Design the inner half of a robot's left wheel gearbox, which swings 20° about its motor's axis. Datum: that axis and the motor's front face; x rearward, y up, z toward the wheel, mm.

- Motor: 24.4 diameter, front edge rounded to 0.8, boss 6 × 1.2, M3 threads at y ±8.5.
- Gear pins, 2 diameter, end at z 0, at x 15.1 and 30.2. Gears start at z 2.3; the one on the second pin starts at 5.75.
- Axle bush 4 × 8 × 4: x 48.3, z 1.2 to 5.2, up to 20 N.
- The outer case's rim lies at z 2, round radii of 15 (motor) and 17.8 (axle). 2.2 screws: (22.5, ±17), (−8, 17.6), (61.5, 13.5).
- Pivot: a 28.8 bore in a wall, z −5.1 to −2.7, up to 25 N.
- At full drop, a face at z 0 to 2 must reach x 12.9, y 24.4, to press a switch lever.

100,000 a year; dusty, indoors.

One piece has to close the gearbox, carry the motor and be half of the arm's pivot. Since the arm swings about the motor's axis, I make the pivot a collar round the motor itself: 28.4 mm outside, so it has 0.4 mm of play in its bore, and 25 mm inside, which leaves a 1.7 mm wall. A 29.8 mm shoulder keeps the plate off the well's wall.

The plate is 2 mm thick and follows the case's rim. Blind bores of 2.04 mm take the ends of the gear pins and so align the two halves. An 11.2 mm boss holds the bush by a press fit. A post round the second pin ends at z 5.6 and keeps that gear in its layer.

A horn, rounded to 4 mm at a radius of 26 mm, swings back to work the switch. ABS is stiff enough for these loads, and a two-plate injection mould forms everything without slides.

The part in build123d (millimetres):

```python
"""Left motor plate."""

import math
from build123d import *

DRAFT = 0.5
STEEP = 1
RIB_BLEND = 0.7
SMALL_CLEAR = 2.4
SMALL_BOSS = 4.8
R = 150
PINION = 12
WHEEL = 48
FINE = 0.5
COARSE = 0.6
SWELL = 0.1  # on every centre distance, for nylon that takes up water: 0.17 of backlash in all when dry
STAGE = FINE * (PINION + WHEEL) / 2 + SWELL
ARM = 2 * STAGE + COARSE * (PINION + WHEEL) / 2 + SWELL
PLATE = 2
CASE_END = 18.3
LAYERS = [(2.6, 5.6), (6, 9.5), (10.1, 15.6)]
GEAR_PIN = 2
MOTOR_D = 24.4
MOTOR_SCREW = 8.5
MOTOR_BOSS = 6
CASE_R = 15
OUTPUT_R = 17.8
ARM_X = 86
JOURNAL_D = 4
INNER_BUSH_Z = 1.2
COLLAR_D = 28.4
HORN = 26
HORN_R = 4
CASE_SCREWS = [(22.5, -17), (22.5, 17), (-8, 17.6), (61.5, 13.5)]
WELL_IN = 83.5
ADD = Mode.ADD
CUT = Mode.SUBTRACT


def discs(diameter, *places):
    with BuildSketch() as sketch, Locations(*places or [(0, 0)]):
        Circle(diameter / 2)
    return sketch.sketch


def pill(length, width, at=(0, 0), angle=0):
    with BuildSketch() as sketch, Locations(at):
        SlotOverall(length, width, rotation=angle)
    return sketch.sketch


def bar(start, end, width):
    run = Vector(end) - Vector(start)
    return pill(run.length + width, width, Vector(start) + run / 2, math.degrees(math.atan2(run.Y, run.X)))


def shape(*corners):
    """A polygon; a third number rounds that corner."""
    points = [c[:2] for c in corners]
    if sum(a[0] * b[1] - a[1] * b[0] for a, b in zip(points, points[1:] + points[:1])) < 0:
        points.reverse()
    with BuildSketch() as sketch:
        Polygon(*points, align=None)
        for x, y, radius in (c for c in corners if len(c) == 3):
            fillet(sketch.vertices().sort_by_distance((x, y, 0))[0], radius)
    return sketch.sketch


def level_edges(body, height):
    return body.edges().filter_by(lambda edge: all(abs((edge @ t).Z - height) < 0.001 for t in (0, 0.5, 1)))


def rooted(body, start, way, radius):
    """The body with a fillet round its root, as it stands on a face at that height."""
    ground = Solid.extrude(Face.make_rect(8 * R, 8 * R, Plane.XY.offset(start)), -way)
    standing = body.fuse(ground)
    return standing.fillet(radius, level_edges(standing, start).filter_by(lambda edge: edge.length < 7 * R)).cut(ground)


def prism(outline, start, end, draft=DRAFT, mode=ADD, on=Plane.XY, root=0, tip=0):
    """Extrudes an outline from one height to another; it narrows on the way by the draft. Its start blends into what it stands on by the radius root; tip rounds its end, or a pocket's floor."""
    way, bodies = Vector(0, 0, end - start), []
    for face in outline.faces():
        body = Solid.extrude(face.moved(Pos(0, 0, start)), way)
        if draft:
            walls = [f for f in body.faces() if abs(f.normal_at().Z) < 0.5]
            body = body.draft(walls, Plane((0, 0, start), z_dir=way), draft)
        if tip:
            body = body.fillet(tip, level_edges(body, end))
        if root:
            body = rooted(body, start, way, root)
        bodies.append(body.moved(on.location if isinstance(on, Plane) else on))
    add(bodies, mode=mode)


def cored(diameter, places, start, end, on=Plane.XY):
    """Holes of core pins that enter at start; they have their size halfway down."""
    prism(discs(diameter + abs(end - start) * math.tan(math.radians(DRAFT)), *places), start, end, mode=CUT, on=on)


GEAR_PINS = [(STAGE, 0), (2 * STAGE, 0)]


def motor_seat(clear):
    """In a motor plate: the motor's holes, and the blind bores that locate the plate on the pins."""
    prism(discs(4.4, *GEAR_PINS), 0, -1.2, 0)
    prism(discs(4.4, GEAR_PINS[1]), PLATE, LAYERS[0][1], STEEP)
    prism(discs(GEAR_PIN + 0.04, *GEAR_PINS), -0.2, CASE_END, 0, CUT)
    prism(discs(MOTOR_BOSS + 0.1) + discs(clear, (0, MOTOR_SCREW), (0, -MOTOR_SCREW)), 0, PLATE, 0, CUT)


def belt(small, large, span):
    """The outline round two circles, the smaller at the origin."""
    lean = (large - small) / span
    x, y = -lean, math.sqrt(1 - lean**2)
    with BuildSketch() as sketch:
        with BuildLine():
            ThreePointArc((small * x, small * y), (-small, 0), (small * x, -small * y))
            Line((small * x, -small * y), (span + large * x, -large * y))
            ThreePointArc((span + large * x, -large * y), (span + large, 0), (span + large * x, large * y))
            Line((span + large * x, large * y), (small * x, small * y))
        make_face()
    return sketch.sketch


def arm_outline(inset=0):
    return belt(CASE_R - inset, OUTPUT_R - inset, ARM)


def arm_ears():
    return discs(SMALL_BOSS + 0.4, *CASE_SCREWS) + bar(CASE_SCREWS[2], (-5, 11), SMALL_BOSS + 0.2)


def horn():
    return shape((-10, 9), (-9.5, 19), (-2.5, HORN + 2.5), (HORN_R - 0.2, HORN - 0.5), (8, 11)) + discs(2 * HORN_R, (0, HORN))


with BuildPart() as plate:
    prism(arm_outline(), PLATE, 0, STEEP)
    prism(arm_ears(), PLATE, 0, STEEP)
    prism(horn(), PLATE, 0, STEEP)  # works the wheel-drop switch
    prism(discs(SMALL_CLEAR, *CASE_SCREWS), 0, PLATE, 0, CUT)
    prism(discs(2 * CASE_R - 0.2), 0, WELL_IN - ARM_X + 0.2, STEEP)
    prism(discs(COLLAR_D), WELL_IN - ARM_X + 0.2, WELL_IN - ARM_X - 2.6, STEEP)  # trunnion round the motor
    prism(discs(MOTOR_D + 0.6), WELL_IN - ARM_X - 2.6, 0, STEEP, CUT, tip=RIB_BLEND)
    prism(discs(JOURNAL_D + 7.2, (ARM, 0)), PLATE, INNER_BUSH_Z + 4, root=RIB_BLEND)
    prism(discs(JOURNAL_D + 7.2, (ARM, 0)), 0, -0.5, 0)
    cored(JOURNAL_D + 3.95, [(ARM, 0)], INNER_BUSH_Z + 4, INNER_BUSH_Z)  # seat of the 4 x 8 x 4 bush
    motor_seat(3.2)

result = plate.part
```
